A servo motor's shaft carries its magnet core, two bearings and an encoder hub, and drives the customer's coupling. With z = 0 at the mounting face and the rear positive, the output end is 14 h6 from z = -30, with an M5 end thread and a 5 x 5 x 20 key; the coupling's hub needs a stop clear of the flange's pilot, which stands 3 mm out in front of the face. A seal lip runs on 15 mm at z = 0.5 to 4.5. A 15 mm bore bearing sits at 6.5 to 15.5. A 12 mm one at 62.5 to 70.5 must hold the shaft both ways. The core and its end rings have a 16 mm bore and fill 16.5 to 57.5; a tab in the core, 3 mm wide and 1 mm high, sets its angle. The encoder hub has an 8 mm bore, starts at 73.3 and must be clocked to that tab; the shaft ends before 80.5. It bears 240 N radially at z = -15 and 3.4 N m, at 3,000 rpm. 30,000 a year.

Bending is worst in the undercut at the front bearing's shoulder: 112 N at the rear bearing × 52 mm on a 14.5 mm section gives about 20 MPa. Stiffness and fits decide the sizes, so C45 is strong enough, turned from bar and ground between centres. Left plain, at about 200 HB, it is too soft for the seal's lip, which wants at least 45 HRC and would wear a groove: the 15 mm length must be induction-hardened to that from z = 0 to 6 before it is ground.

The diameters fall away from a 19.5 mm collar at z = 15.5 to 16.5. The front bearing goes on from the front against it, the core from the rear. The core's seat is 16.04 mm for a press fit, then 15, 12.005 and 7.98 mm follow, so the pieces from the rear slide freely up to the length they are pressed on. A shoulder at 62.5 and a circlip groove at 70.5 hold the rear bearing both ways.

The step from 14 to 15 mm at z = -4.5 stops the coupling's hub. Each ground seat ends in a run-out 1.1 mm wide and 0.25 mm deep, so the wheel can reach the shoulder.

The keyway is 3 mm deep and open at the end. The core's keyway runs out through the 15 mm length behind it. A 0.5 mm flat on the stub lies in line with it and clocks the encoder.

CAD program (CadQuery, mm):

```python
"""Shaft."""

import math
import cadquery as cq

LEAD_IN = 0.3
SEAL_Z = 0.5
SEAL_W = 4
SEAL_STOP_T = 0.6
WAVE_ROOM = 1.4
FRONT_SEAT_Z = SEAL_Z + SEAL_W + SEAL_STOP_T
FRONT_BEARING, FRONT_BEARING_Z = (15, 32, 9), FRONT_SEAT_Z + WAVE_ROOM  # 6002; its outer ring floats on the wave washer
REAR_BEARING, REAR_BEARING_Z = (12, 28, 8), 62.5  # 6001; it locates the rotor, each ring between a shoulder and a circlip
REAR_SEAT_Z = REAR_BEARING_Z + REAR_BEARING[2]
ENCODER_Z = 73
SHAFT_D, SHAFT_OUT, SHAFT_STEP_Z = 14, 30, -4.5  # a hub stops on the step, clear of the pilot
KEY_W = 5
KEY_DEEP = 3
KEY_L = 22.5
KEYWAY_W = KEY_W - 0.015  # the middle of N9
END_THREAD, END_THREAD_L, END_DRILL, END_DRILL_L, END_SINK = 5, 12.5, 4.2, 17, 6.6  # depths as DIN 332-2
COLLAR_D, CORE_SEAT_D, SHOULDER_D, STUB_D, STUB_PLAY, STUB_FLAT = 19.5, 16, 15, 8, 0.02, 0.5
COLLAR_Z, SHAFT_END_Z = FRONT_BEARING_Z + FRONT_BEARING[2], ENCODER_Z + 7
BEARING_PRESS, CORE_PRESS = 0.005, 0.04  # the middle of k5 and of u6
SHAFT_GROOVE_D = 11.5
SHAFT_GROOVE_W = 1.1
UNDERCUT_W, UNDERCUT_DEEP, TAB_W, TAB_H, CENTRE_HOLE, GROUND_STEPS = 1.1, 0.25, 3, 1, 3, (0, 1, 3, 5, 6)
TAB_FLOOR = CORE_SEAT_D / 2 - TAB_H - 0.2
SHEET = 0.5
SHEETS = 72
STACK_Z = 19
STACK_L = SHEET * SHEETS
BALANCE_T = 2.5
BALANCE_Z = STACK_Z - BALANCE_T
HUB_Z = ENCODER_Z + 0.3


def tan(angle):
    return math.tan(math.radians(angle))


def turned(*corners):
    """Half a section, as (radius, z), revolved about Z."""
    return cq.Workplane("XZ").polyline(corners).close().revolve(360, (0, 0, 0), (0, 1, 0))


def tapped_hole(d, length, drill, depth):
    """A blind tapped hole that runs from z = 0 to +z."""
    return turned((0, 0), (d / 2, 0), (d / 2, length), (drill / 2, length), (drill / 2, depth), (0, depth + drill / 2 / tan(70)))


def shaft_steps():
    """(diameter, from, to) of each length of the shaft."""
    ends = [-SHAFT_OUT, SHAFT_STEP_Z, COLLAR_Z, BALANCE_Z, STACK_Z + STACK_L + BALANCE_T, REAR_BEARING_Z, HUB_Z, SHAFT_END_Z]
    sizes = [SHAFT_D, FRONT_BEARING[0] + BEARING_PRESS, COLLAR_D, CORE_SEAT_D + CORE_PRESS, SHOULDER_D, REAR_BEARING[0] + BEARING_PRESS, STUB_D - STUB_PLAY]
    return list(zip(sizes, ends, ends[1:]))


def shaft_grooves():
    """(diameter, from, width) of the run-out for the grinding wheel at each shoulder, and of the circlip's groove."""
    steps = [step for k, step in enumerate(shaft_steps()) if k in GROUND_STEPS]
    undercuts = [(d, end - UNDERCUT_W) for d, _, end in steps[:2]] + [(d, start) for d, start, _ in steps[2:]]
    return [(d - 2 * UNDERCUT_DEEP, z, UNDERCUT_W) for d, z in undercuts] + [(SHAFT_GROOVE_D, REAR_SEAT_Z, SHAFT_GROOVE_W)]


def shaft_outline():
    """(radius, z) along the shaft, with a lead-in at the outer end of each length."""
    points = []
    for k, (d, start, end) in enumerate(shaft_steps()):
        r, edge = d / 2, 0.7 if k == 0 else LEAD_IN
        points += [(r - edge, start), (r, start + edge)] if k <= 2 else [(r, start)]
        points += [(r, end - edge), (r - edge, end)] if k >= 2 else [(r, end)]
    return points


tip = -SHAFT_OUT
shaft = turned((0, tip), *shaft_outline(), (0, SHAFT_END_Z))
for d, z, width in shaft_grooves():
    shaft = shaft.cut(cq.Workplane("XY", origin=(0, 0, z)).circle(d / 2 + 1).circle(d / 2).extrude(width))
shaft = (
    shaft
    .cut(tapped_hole(END_THREAD, END_THREAD_L, END_DRILL, END_DRILL_L).translate((0, 0, tip)))
    .cut(turned((0, tip), (END_SINK / 2, tip), (0, tip + END_SINK / 2 / tan(30))))
    .cut(turned((0, SHAFT_END_Z), (CENTRE_HOLE / 2, SHAFT_END_Z), (0, SHAFT_END_Z - CENTRE_HOLE / 2 / tan(30))))
)

keyway = (
    cq.Workplane("YZ", origin=(SHAFT_D / 2 - KEY_DEEP, 0, tip))
    .slot2D(2 * KEY_L, KEYWAY_W, 90)
    .extrude(KEY_DEEP + 1)
)
tab_keyway = (
    cq.Workplane("YZ", origin=(TAB_FLOOR, 0, (STACK_Z + REAR_BEARING_Z) / 2))
    .slot2D(REAR_BEARING_Z - STACK_Z + TAB_W, TAB_W, 90)
    .extrude(TAB_H + 1)
)
# The stub's flat lies in line with that keyway, so it clocks the encoder's hub to the magnets
stub_flat = (
    cq.Workplane("XY", origin=(STUB_D / 2 - STUB_FLAT, 0, HUB_Z + UNDERCUT_W / 2))
    .box(1, STUB_D, SHAFT_END_Z - HUB_Z, centered=(False, True, False))
)

result = shaft.cut(keyway).cut(tab_keyway).cut(stub_flat)
```
